Four mitred aluminium rails form the frame of a HEPA filter. Each corner needs a piece that holds it square until polyurethane has been poured in and has cured, and that backs up a rivet afterwards.

The datum is the inside corner of the two upright webs, on the ledge below them. The webs are 1.5 mm thick, 53 mm high and at 90 degrees. A kerb 3 mm high starts 7 mm in from each web, and the filter pack starts at 9.5 mm. The polyurethane fills this channel to 48 mm.

A 3.2 mm blind rivet comes through the short rail's web, 10.5 mm from the corner and 42 mm up. During the pour, a rubber plug in its hole keeps the polyurethane out and leaves a blind pocket for its tail. Seen from inside, the short rail is on the left at two corners and on the right at the others.

If the frame's sealant failed on a hung unit, each rivet would carry about 67 N, from the filter's weight and the air pressure on it. Make it for 12,000 a year.

A plain angle fits this corner, so I saw it from 25 x 25 x 1.5 mm stock in 6063 and tumble off the burrs. It is glued to both webs, and its 25 mm legs hold the mitre square during the pour.

At 1.5 mm thick, each leg passes between web and kerb with 5.5 mm to spare, so the polyurethane can flow in behind the kerb. The angle is 48 mm high, level with the top of the pour.

The rivet clamps the leg together with the thin web, which doubles the metal under its tail. Even if the angle took the whole 67 N, the bearing stress would be 67 / (3.2 x 1.5) = 14 MPa.

Each leg has a 3.3 mm hole, 10.5 mm from the corner and 42 mm up. Only one is used, but with both the same piece fits left and right corners.

CAD program (build123d, mm):

```python
"""Corner angle."""

from build123d import *

SHEET, THICK = 1.5, 3  # the legs and the rails' webs are SHEET thick
RIVET_HOLE = 3.3
FOOT_L, FOOT_W, TOE = 1210, 600, 2.5  # FOOT_L x FOOT_W is the outline of the filter frame's foot
LENGTH, WIDTH = FOOT_L - 2 * TOE, FOOT_W - 2 * TOE
FRAME_GAP = 3
FRAME_L, FRAME_W = (size - 2 * (SHEET + FRAME_GAP) for size in (LENGTH, WIDTH))
PACK_Z = 16
ANGLE_LEG = 25
ANGLE_H = 48
FRAME_RIVET_Y = 281
FRAME_RIVET_Z = 58
ANGLE_HOLE = (FRAME_W / 2 - SHEET - FRAME_RIVET_Y, FRAME_RIVET_Z - PACK_Z)


def pierce_wall(plane, places, d):
    """Holes through the one sheet that lies in the plane."""
    with Locations(*[plane.location * Pos(at) for at in places]):
        Cylinder(d / 2, 4 * THICK, mode=Mode.SUBTRACT)


with BuildPart() as angle:
    Box(ANGLE_LEG, SHEET, ANGLE_H, align=Align.MIN)
    Box(SHEET, ANGLE_LEG, ANGLE_H, align=Align.MIN)
    for leg in (Plane.XZ, Plane.YZ):  # one in each leg, so that it fits every corner
        pierce_wall(leg, [ANGLE_HOLE], RIVET_HOLE)

result = angle.part
```
